Design the shaft that turns a robot's upper cabinet door. All distances run down from the mounting face of the gear motor above it.

The motor's 6 mm shaft reaches down to 12 mm and has a flat 2.5 mm off its axis. A bought collar, 10 mm bore, with one M4 set screw at mid-length, surrounds the joint from 4 to 12 mm. Two door arms with 10.03 mm bores sit at 13 to 21 and 218 to 226 mm; each has an M4 set screw at mid-height, in line with the collar's. Two ball bearings with 10 mm bores sit at 23 to 28 and 210.7 to 215.7 mm.

The shaft drops in from above, before collar and motor, through arms and bearings already in place. The motor's clutch slips at 3 N m. When a guest pulls the open door against its stop, each arm presses on the shaft with about 800 N. Indoors; 600 a year.

Since it must slide through everything from above, the shaft is one plain 10 mm diameter without shoulders. Ground 303 stainless bar already has the bearing fit, so only ends, bore and holes are machined. It is 222.5 mm long: it starts 3.5 mm under the motor's face and ends flush with the lower arm. Chamfers of 0.8 mm lead it in.

The worst bending is at the lower bearing: 800 N × 8.8 mm over 98 mm³ is 72 MPa.

The driven end is bored 6.03 mm, 11 mm deep, for the motor's shaft, which enters 8.5 mm. A 4.2 mm hole through one side lets the collar's screw pass and bear on the motor's flat. At 3 N m the bored section sees about 18 MPa in torsion, before the hole's own effect.

Two drilled dimples, 13.5 and 218.5 mm from the driven end, take the arms' set screws. They lie in line with the cross hole, which shows the assembler how to turn the shaft.

The model, in CadQuery:

```python
"""Upper shaft. It stands on its driven end: z = 0 lies 3.5 mm under the motor's face, and z runs down the robot."""

import cadquery as cq

SHAFT_D = 10
NECK_T = 8
NECK_ZS = ((346, 616), (662, 867))  # undersides of the lower and the upper door's two arms; like MOTOR_ZS, heights above the ground
BORE_DEEP = 11
BORE_LEAD = 0.5
DIMPLE_D = 4.2
DIMPLE_DEEP = 1
LEAD_IN = 0.8
MOTOR_ZS = (333, 888)
SHAFT_GAP = 3.5
COLLAR_GAP = 4
COLLAR_T = 8
SHAFT_BORE = 6.03


def shaft_length(level):
    return abs((NECK_ZS[0][1] + NECK_T, NECK_ZS[1][0])[level] - MOTOR_ZS[level]) - SHAFT_GAP


def dimple_zs(level):
    """Where the arms' set screws bite, from the shaft's driven end."""
    return [abs(z + NECK_T / 2 - MOTOR_ZS[level]) - SHAFT_GAP for z in NECK_ZS[level]]


level = 1

shaft = cq.Workplane("XY").circle(SHAFT_D / 2).extrude(shaft_length(level)).edges("%CIRCLE").chamfer(LEAD_IN)

bore = (
    cq.Workplane("XZ")
    .polyline([
        (0, 0),
        (SHAFT_BORE / 2 + BORE_LEAD, 0),
        (SHAFT_BORE / 2, BORE_LEAD),
        (SHAFT_BORE / 2, BORE_DEEP),
        (2.9, BORE_DEEP),
        (2.9, BORE_DEEP + 0.7),
        (0, BORE_DEEP + 2.4),
    ])
    .close()
    .revolve(360, (0, 0), (0, 1))
)
screw_hole = (
    cq.Workplane("YZ", origin=(0, 0, COLLAR_GAP + COLLAR_T / 2 - SHAFT_GAP))
    .circle(DIMPLE_D / 2)
    .extrude(SHAFT_D)
)
shaft = shaft.cut(bore).cut(screw_hole)

point = (
    cq.Workplane("XZ")
    .polyline([
        (0, 0),
        (0, DIMPLE_D / 2),
        (-DIMPLE_DEEP, DIMPLE_D / 2),
        (-DIMPLE_DEEP - 0.3 * DIMPLE_D, 0),
    ])
    .close()
    .revolve(360, (0, 0), (1, 0))
)
for z in dimple_zs(level):
    shaft = shaft.cut(point.translate((SHAFT_D / 2, 0, z)))

result = shaft
```
